Each robot has four toothed-belt idlers that need the same holder, so that makes 240 a year.

Take the idler's axle as datum. The idler with its bearings is 37.8 mm long and runs on a fixed 10 mm pin. The largest one has flanges of 40 mm radius. The belt leaves away from the mounting side, both runs parallel. At the drive's peak each run pulls 1.3 kN, so the holder sees 2.6 kN.

It mounts against a flat plate square to the belt. One of the four is fixed hard against its plate. The other three are drawn toward theirs to tension the belt. The tightest of these has 72 mm from axle to plate, and needs room left for that. The idler must stay square while that is done. Indoors, some grease about.

Two equal runs pull straight away from the plate, so a symmetrical U loads both arms alike. It is milled from aluminium.

The gap is 38 mm, which leaves 0.2 mm beside the idler. The arms are 6 mm thick, so the fork is 50 mm wide and takes a standard 10 × 50 pin, pressed in. Each arm carries 1.3 kN. Beside the pin hole that is 1,300/((28 − 10) × 6) = 12 MPa.

The base starts 46 mm from the axle and clears the largest flange by 6. It is 14 mm thick, so the back lies at 60 and leaves 12 mm. The screws' lock nuts need 5 of these, so nearly 7 mm is take-up.

Two M6 threads, 24 mm apart, take jack screws through the plate. They draw the fork back, and turning one more than the other squares the idler.

The model, in CadQuery:

```python
"""Idler fork. Carries an idler on the x axis; its base lies toward +z."""

import cadquery as cq

gap, arm, deep, reach, base = 38, 6, 28, 46, 14
m, apart, axle = 6, 24, 10

out, top = gap / 2 + arm, reach + base

fork = (
    cq.Workplane("XZ")
    .polyline([
        (-out, top),
        (-out, -deep / 2),
        (-gap / 2, -deep / 2),
        (-gap / 2, reach),
        (gap / 2, reach),
        (gap / 2, -deep / 2),
        (out, -deep / 2),
        (out, top),
    ])
    .close()
    .extrude(deep / 2, both=True)
    .edges("|Y")
    .filter(lambda e: abs(e.Center().z - reach) < 0.01)
    .fillet(deep / 8 + 1.2)
)

result = (
    fork
    .faces(">Z").workplane(origin=(0, 0, top))
    .rarray(apart, 1, 2, 1)
    .hole(m, base + 3)
    .faces(">X").workplane(origin=(out, 0, 0))
    .hole(axle - 0.02)
)
```
